A robot arm's base joint needs a fixed reference, so that a fitter can set the turret to zero by eye after a motor swap.
- The reference sits on the joint's fixed reducer case: a cylinder 386 mm in diameter and 54 mm high, above a wider step. Heights count from that step.
- Sixteen round screw pockets, 36 mm across and centred on a radius of 183 mm, break through the cylinder's side over its full height. Each leaves an opening 31 mm wide, and one is centred behind the pin's zero position.
- A 4 mm pin hangs from the turret with its centre on a radius of 198 mm. Its tip is 44 mm above the step, and it sweeps past as the turret turns.
- The reference must show below the pin's tip as well as beside it.
- The case is a sealed grease housing and must not be drilled.
- Factory dust and wiping must not remove the reference.
- 1,500 a year.

The pin's inner side runs at a radius of 196 mm and the case ends at 193, so there are 3 mm to work in. A 1 mm sheet leaves 2 mm of air. It is 5052 aluminium, which bends easily and doesn't rust when left bare.

The blank is 52 × 44 mm, laser-cut and rolled to the case's 193 mm radius. It has no holes, because it is bonded on. Its 52 mm width bridges the 31 mm opening of the screw pocket behind it, and leaves about 10 mm at each end to bond to the case. With its lower edge 9 mm above the step, its top comes to 53 mm, just inside the case's edge.

The line is engraved 0.3 mm deep, so wiping doesn't take it off, and 0.2 mm wide. It runs 14 mm down from the top edge in the middle of the plate, from 53 to 39 mm above the step. That carries it 5 mm below the pin's tip, where the fitter can see it.

CAD program (build123d, mm):

```python
"""Zero mark. Z is the joint's axis; z = 0 is the plate's lower edge, 9 mm above the case's step."""

from math import cos, degrees, radians, sin
from typing import NamedTuple
from build123d import *

def polar(radius, angle):
    return radius * cos(radians(angle)), radius * sin(radians(angle))


def circle_of(count, d, first=0):
    return [polar(d / 2, first + 360 * k / count) for k in range(count)]


class Gear(NamedTuple):
    """Spur teeth, 20 degrees, between two heights."""
    module: float
    teeth: int
    z0: float
    z1: float

    @property
    def radius(self):
        return self.module * self.teeth / 2

    @property
    def rim(self):
        return self.module * (self.teeth + 2), self.z0, self.z1


class Cycloid(NamedTuple):
    """A two-stage cycloidal reducer: the case is bolted on z = 0, and the carrier's face lies at z = face."""
    radius: float
    face: float
    hollow: float
    sun: Gear
    planet_teeth: int
    disc: float
    case: list

    @property
    def rear(self):
        """Where the carrier's rear plate begins, under its face."""
        return 38 + 2 * self.disc

    @property
    def disc_z(self):
        return -37 - 1.5 * self.disc, -36 - self.disc / 2

    @property
    def cranks(self):
        return circle_of(3, self.sun.module * (self.sun.teeth + self.planet_teeth), 90)

    @property
    def posts(self):
        return circle_of(3, 2 * self.radius - 76, 30)


BIG_SPIGOT = -0.06
MARK_SIZE = (52, 44, 1)
MARK_TICK = 14
CENTRE_SUN = Gear(2, 48, 12, 26)
J1_REDUCER = Cycloid(152, 86, 66, CENTRE_SUN, 36, 14, [(344 + BIG_SPIGOT, -12, 0), (396, 0, 22), (386, 22, 76)])
CUT = Mode.SUBTRACT
SIDE_VIEW = Plane.XZ  # sketches in (x, z); heights on it run toward -Y


def outline(points):
    """A sketch through corners (x, y) or (x, y, radius)."""
    with BuildSketch(mode=Mode.PRIVATE) as sketch:
        flat = [p[:2] for p in points]
        anticlockwise = sum(a[0] * b[1] - a[1] * b[0] for a, b in zip(flat, flat[1:] + flat[:1])) > 0
        Polygon(*(flat if anticlockwise else flat[::-1]), align=None)
        for x, y, radius in (p for p in points if len(p) > 2 and p[2]):
            fillet(sketch.vertices().sort_by_distance((x, y, 0))[0], radius)
    return sketch.sketch


def oblong(x0, x1, y0, y1, radius=0):
    return outline([(x0, y0, radius), (x1, y0, radius), (x1, y1, radius), (x0, y1, radius)])


def slab(sketch, z0, z1, plane=Plane.XY, mode=Mode.ADD, edge=0):
    """Extrudes a sketch between two heights over a plane; edge rounds both ends."""
    with BuildPart(mode=Mode.PRIVATE) as body:
        extrude(Pos(0, 0, z0) * sketch, z1 - z0, dir=(0, 0, 1))
        if edge:
            levels = body.edges().group_by(Axis.Z)
            fillet(levels[0] + levels[-1], edge)
    add(plane.location * body.part, mode=mode)


width, height, thickness = MARK_SIZE
radius = J1_REDUCER.case[-1][0] / 2
with BuildPart() as piece:
    revolve(SIDE_VIEW * oblong(radius, radius + thickness, 0, height), Axis.Z, degrees(width / radius))
    slab(oblong(radius + thickness - 0.3, radius + 2, -0.1, 0.1), height - MARK_TICK, height, Plane(Rot(0, 0, degrees(width / radius) / 2)), CUT)

result = piece.part
```
